Guide wheels on a cutting machine must be adjustable toward their shafts by 1.5 mm either way, to take up the tolerance of the extrusions. Each wheel turns on an M8 screw, its middle 26 mm from an aluminium plate that has a seat 14 mm in diameter and 7.5 deep, then an 11.5 mm hole; the wheel is 14 mm wide, its fixed inner ring is 12.5 mm across, and its turning rim stands level with that ring from 22 mm diameter outward. The piece between plate and wheel carries up to 520 N across the axle or about 500 N along it, is turned by a spanner from the side, and is needed 1,800 times a year.

The wheel's middle is 26 mm out and half its width is 7, so the bush stands 19 mm high. It is turned from 19 mm hexagon bar, which brings the spanner flats with it, drilled 1.5 mm off centre and blackened. Free-cutting steel suits the number.

A 13.96 mm spigot turns in the seat. It is 7 mm long in a 7.5 mm seat, so the hexagon's shoulder meets the plate first. The 8.1 mm bore leaves 1.4 mm of wall at its thinnest.

The last 2 mm toward the wheel are turned down to the spigot's diameter. Off centre, the hexagon's corners would reach 12.5 mm from the axle and rub on the rim, which starts at 11; the nose reaches only 8.5.

The load gives 520 × 26 = 13.5 N m at the plate. With the screw 1.5 mm off the shoulder's centre, it takes a tension of about 6 kN to keep the shoulder closed, well within an M8.

The part in build123d (millimetres):

```python
"""Eccentric bush."""

import math
from build123d import *

BUSH_AF, BUSH_L, BUSH_NOSE = 19, 19, 2
SPIGOT_D, SPIGOT_L = 13.96, 7
BUSH_BORE = 8.1
ECCENTRIC = 1.5  # covers the rail's width tolerance to EN 12020-2
EDGE = 0.5  # chamfer of turned ends


def outline(points, plane=Plane.XY):
    """A polygon as a sketch, whichever way its points run."""
    turn = sum(a[0] * b[1] - a[1] * b[0] for a, b in zip(points, [*points[1:], points[0]]))
    with BuildSketch(plane) as sketch:
        Polygon(*(points if turn > 0 else points[::-1]), align=None)
    return sketch.sketch


def half_section(*points):
    """Half of a turned piece's section, as (radius, z)."""
    return outline(points, Plane.XZ)


BUSH_CORNER = BUSH_AF / math.sqrt(3)
SPIGOT_PROFILE = [(SPIGOT_D / 2 - EDGE, -SPIGOT_L), (SPIGOT_D / 2, EDGE - SPIGOT_L), (SPIGOT_D / 2, 0), (BUSH_CORNER + EDGE, 0)]
BUSH_NOSE_PROFILE = [(SPIGOT_D / 2, BUSH_L), (SPIGOT_D / 2, BUSH_L - BUSH_NOSE), (BUSH_CORNER + EDGE, BUSH_L - BUSH_NOSE)]
offset = ECCENTRIC

with BuildPart() as bush:
    revolve(half_section((0, -SPIGOT_L), *SPIGOT_PROFILE, *BUSH_NOSE_PROFILE[::-1], (0, BUSH_L)), Axis.Z)
    with BuildSketch():
        RegularPolygon(BUSH_CORNER, 6)
    extrude(amount=BUSH_L, both=True, mode=Mode.INTERSECT)
    with Locations((offset, 0, BUSH_L)):
        Hole(BUSH_BORE / 2)

result = bush.part
```
